- Holds seven in-line cable connectors behind the two main sockets of a robot's base, so that each cable run unplugs by hand from under the arm.
- Datum: inner face of the socket plate, midway between the sockets; u across, v up, z into the base.
- Socket bodies: centred at u ±30, v 0, 34 x 64 mm, standing 10 mm in. Their wires need 15 mm more to turn.
- Fixing: two M4 threads at u 0, v ±40, driven from the z side.
- Connectors: 24 x 10 mm, snapped into a 2 mm wall, with 12 mm of tail behind its front face. The plug's latch adds 2.5 mm on one long side.
- Rack and plate go in together through a port, u ±49, v -50 to 85.
- A plug is pushed or pulled with up to 40 N. Indoors, 60 a year.

Seven windows over two sockets leave only the strip between the sockets to stand on, so the rack is a wall on a single post.

The wall's front face stands 38 mm off the plate: 10 for the socket bodies, 16 for the wires and 12 for the connector tails. Windows sit in columns of three and four at u ±30. Their 16 mm pitch leaves room for the latches. The wall is 92 x 68 mm and passes the port with 3 mm a side.

The post is 6 mm thick. Above z 24, clear of the sockets, it spreads to 30 mm under the wall and still misses the connectors by over 2 mm. A 40 N pull at u 30 tips the 10 mm wide foot about its far edge, so each screw holds about 40 x 35 / (2 x 5) = 140 N. At 6 mm from the post that bends the 4 mm foot with about 32 MPa, where PA12 yields near 45.

A plain 2 mm wall is too weak for that pull. At an end window the 40 N act 12 mm beyond the window's inner edge, and the strips above and below it, 4.9 and 5.8 mm wide and 2 mm thick, bend with about 40 x 12 / (10.7 x 2² / 6) = 67 MPa. So every strip above or below a window has a rib on its back, 4 mm wide and 6 mm deep, from the post to the wall's outer edge. With the wall they are 8 mm deep, which brings it down to about 40 x 12 / (2 x 4 x 8² / 6) = 6 MPa and leaves the connector tails 1 mm a side.

The wall ends at v ±34, so a driver reaches the screws past it. Printed in PA12, wall, ribs, post and foot are one piece without a tool.

The part in CadQuery (millimetres):

```python
"""Base rack. A ribbed wall with seven windows on a post between the two sockets; z = 0 on the socket plate's inner face. x is the brief's u; y counts from the base's foot, so v = 0 lies at y = 80."""

import cadquery as cq

LINK_W = 24
LINK_T = 10
RACK_T = 2
COMB_W, COMB_EAR = 10, 4  # width and thickness of the foot
RIB_DEPTH, RIB_GAP = 6, 1  # of the ribs on the wall's back, and their room to the connectors' tails
CLEAR = {2.5: 2.9, 3: 3.4, 4: 4.5, 5: 5.5, 6: 6.6, 8: 9, 10: 11}

SOCKET_HALF, SOCKET_V = 30, 80  # the sockets' centres: to each side of the middle, and above the base's foot
BASE_LINKS = {name: (s * SOCKET_HALF, SOCKET_V + v) for s, column in ((-1, {"J3": -24, "J1": -8, "J2": 8}), (1, {"J5": -24, "J6": -8, "J4": 8, "tool": 24})) for name, v in column.items()}
BASE_RACK_H, BASE_RACK_SCREWS = 38, [(0, SOCKET_V + s * 40) for s in (-1, 1)]

half, low, high = SOCKET_HALF + LINK_W / 2 + 4, SOCKET_V - 34, SOCKET_V + 34


def plate(z, thickness):
    """The wall's outline with rounded corners, from z upwards."""
    return (
        cq.Workplane("XY", origin=(0, SOCKET_V, z))
        .rect(2 * half, high - low)
        .extrude(thickness)
        .edges("|Z")
        .fillet(3)
    )


foot = (
    cq.Workplane("XY", origin=(0, SOCKET_V, 0))
    .slot2D(80 + COMB_W, COMB_W, 90)
    .extrude(COMB_EAR)
    .faces(">Z")
    .workplane(origin=(0, 0, COMB_EAR))
    .pushPoints(BASE_RACK_SCREWS)
    .hole(CLEAR[4])
)

post = (
    cq.Workplane("XZ", origin=(0, high, 0))
    .polyline([(-3, 0), (3, 0), (3, BASE_RACK_H - 14), (15, BASE_RACK_H - RACK_T), (-15, BASE_RACK_H - RACK_T), (-3, BASE_RACK_H - 14)])
    .close()
    .extrude(high - low)
)

# ribs above and below every row of connectors
rib_z = BASE_RACK_H - RACK_T - RIB_DEPTH
gaps = (
    cq.Workplane("XY", origin=(0, 0, rib_z))
    .pushPoints([(0, v) for v in sorted({v for _, v in BASE_LINKS.values()})])
    .rect(2 * half + 2, LINK_T + 2 * RIB_GAP)
    .extrude(RIB_DEPTH)
)
ribs = plate(rib_z, RIB_DEPTH).cut(gaps)

windows = (
    cq.Workplane("XY", origin=(0, 0, BASE_RACK_H - RACK_T))
    .pushPoints(list(BASE_LINKS.values()))
    .rect(LINK_W + 0.2, LINK_T + 0.2)
    .extrude(RACK_T)
)
wall = plate(BASE_RACK_H - RACK_T, RACK_T).cut(windows)

result = foot.union(post).union(ribs).union(wall)
```
